- Carries gas parts and electrics in a dry cabinet's base. Sizes in mm; x runs right from the centreline, y back from the front.
- Rests on six 25.4 tubes, y 25.4 to 624.6, at x ±210, ±630, ±1,050. Side skins start at x ±1,053.7; front panels reach y 21.
- Four struts, 25.4 square with 2 walls, press on it above the tubes at ±210: at most 4.6 kN each. Struts and tubes have outside corners of radius 3.
- M4 screws, from above only: valve blocks at x -690, -270, 150, 570, 990, each ±38, y 591.4; manifold (±12.5, 220); supply plate (260, 432), (340, 308).
- Screw heads 5.6 wide under that plate: (300 ±52.5, 370 ±38.5).
- Controller, M3: x -345, -230, -115; y 290, 390.
- Earth studs, M4: (-70, 535), (100, 425), (100, 50).
- Duct rivets, 4 mm: x -470, 130, 730, y 140; x -530, 70, 670, y 480; each ±200.
- 60 yearly.

This floor locates the valve blocks, manifold, supply, controller and ducts, so one 1.21 mm sheet of stainless 304 carries all 39 holes. They are laser cut together with the outline, and a single fold follows.

- **Extent.** The sheet is 2,100 mm wide and 599.2 mm deep. It ends on the middle of the outer tubes, 3.7 mm clear of the side skins' flanges.
- **Front lip.** It turns up 20 mm, stiffens the front edge between tubes and stays 4.4 mm behind the front panels.
- **Threads.** Screws come only from above, so the M4 holes are 5.4 mm, for clinch nuts, and the controller's are 4.2 mm, for clinched standoffs. Every hole misses the tubes, which leaves room for this hardware underneath.
- **Supply plate.** Four 9 mm holes swallow the 5.6 mm screw heads, so the plate lies flat.
- **Struts.** The tube below is flat over 25.4 - 2 × 3 = 19.4 mm, and a strut's side walls stand over its rounded corners. So only the front and back walls bear, on 2 × 2 × 19.4 = 78 mm². At 4.6 kN they press the sheet with 4,600 / 78 = 59 MPa; 304 yields at about 205 MPa.

The part in OpenSCAD (millimetres):

```openscad
// Base floor. Drawn underside up; the wide holes clear the screw heads under the supply's plate.

$fn = 96;
eps = 0.01;

T = 1.21;  // 18 gauge sheet
BEND_R = 1.6;  // its inside bend radius
FOLD = T + BEND_R;
TUBE = 25.4;
PITCH = 420;
DEPTH = 650;
COLUMNS = [for (i = [-2:2]) PITCH * i];
POSTS = [for (i = [0:5]) PITCH * (i - 2.5)];
END_X = POSTS[5];
CROSS_L = DEPTH - 2 * TUBE;
BACK_Y = 560;  // inner back; tubes and wires rise behind it
INLET_AT = [170, 160];
RIB_H = 3;
BOSS_L = 10;
BOSS_Y = BACK_Y + 2 * T + RIB_H;
STANDOFF_D = 4.2;
RETURN = 20;
CLINCH_D = 5.4;
ELBOW_H = 16;
RISER_Y = BOSS_Y + BOSS_L + ELBOW_H;
STATIONS = [20, -20];
BLOCK_SCREWS = [-38, 38];
BLOCKS = [for (x = COLUMNS) x + INLET_AT[0] - STATIONS[0]];
MANIFOLD_Y = 220;
MANIFOLD_SCREWS = [-12.5, 12.5];
CONTROLLER_AT = [-230, 340];
CONTROLLER_HOLES = [for (x = [-115, 0, 115], y = [-50, 50]) [x, y]];
SUPPLY_AT = [300, 370];
SUPPLY_HOLES = [for (x = [-52.5, 52.5], y = [-38.5, 38.5]) [x, y]];
PLATE_HOLES = [[40, -62], [-40, 62]];
EARTH_X = 100;
EARTHS = [[-70, 535], [EARTH_X, 425], [EARTH_X, 50]];  // one ring to a stud: inlet, supply, and one end of the control panel's strap
DUCT_L = 600;
DUCT_HOLES = [-200, 200];
DUCT_RIVET_D = 4;
// the middles of two rows of three
DOOR_DUCT = [130, 140];
BAY_DUCT = [70, 480];
DUCTS = [for (p = [DOOR_DUCT, BAY_DUCT], i = [-1:1]) [p[0] + i * DUCT_L, p[1]]];

function arc(centre, r, from, to, steps = 24) =
    [for (i = [0:steps])
        let (a = from + (to - from) * i / steps)
        centre + r * [cos(a), sin(a)]];

function shifted(at, places) = [for (p = places) at + p];

GAS_SCREWS = concat(
    [for (x = BLOCKS, dx = BLOCK_SCREWS) [x + dx, RISER_Y]],
    [for (x = MANIFOLD_SCREWS) [x, MANIFOLD_Y]]
);
PLATE_SCREWS = shifted(SUPPLY_AT, PLATE_HOLES);
DUCT_RIVETS = [for (p = DUCTS, dx = DUCT_HOLES) [p[0] + dx, p[1]]];

// A strip along x, with its front edge folded down.
module folded(length) {
    bend = [TUBE + FOLD, -FOLD];
    rotate([90, 0, 90])
        linear_extrude(height = length, center = true)
            polygon(concat(
                [[TUBE, -RETURN]],
                arc(bend, FOLD, 180, 90),
                [[TUBE + CROSS_L, 0], [TUBE + CROSS_L, -T]],
                arc(bend, BEND_R, 90, 180),
                [[TUBE + T, -RETURN]]
            ));
}

module holes(d, places) {
    for (p = places)
        translate([-p[0], p[1], -T - eps])
            cylinder(d = d, h = T + 2 * eps);
}

difference() {
    folded(2 * END_X);
    holes(CLINCH_D, concat(GAS_SCREWS, PLATE_SCREWS));
    holes(STANDOFF_D, shifted(CONTROLLER_AT, CONTROLLER_HOLES));
    holes(9, shifted(SUPPLY_AT, SUPPLY_HOLES));
    holes(4, EARTHS);
    holes(DUCT_RIVET_D, DUCT_RIVETS);
}
```
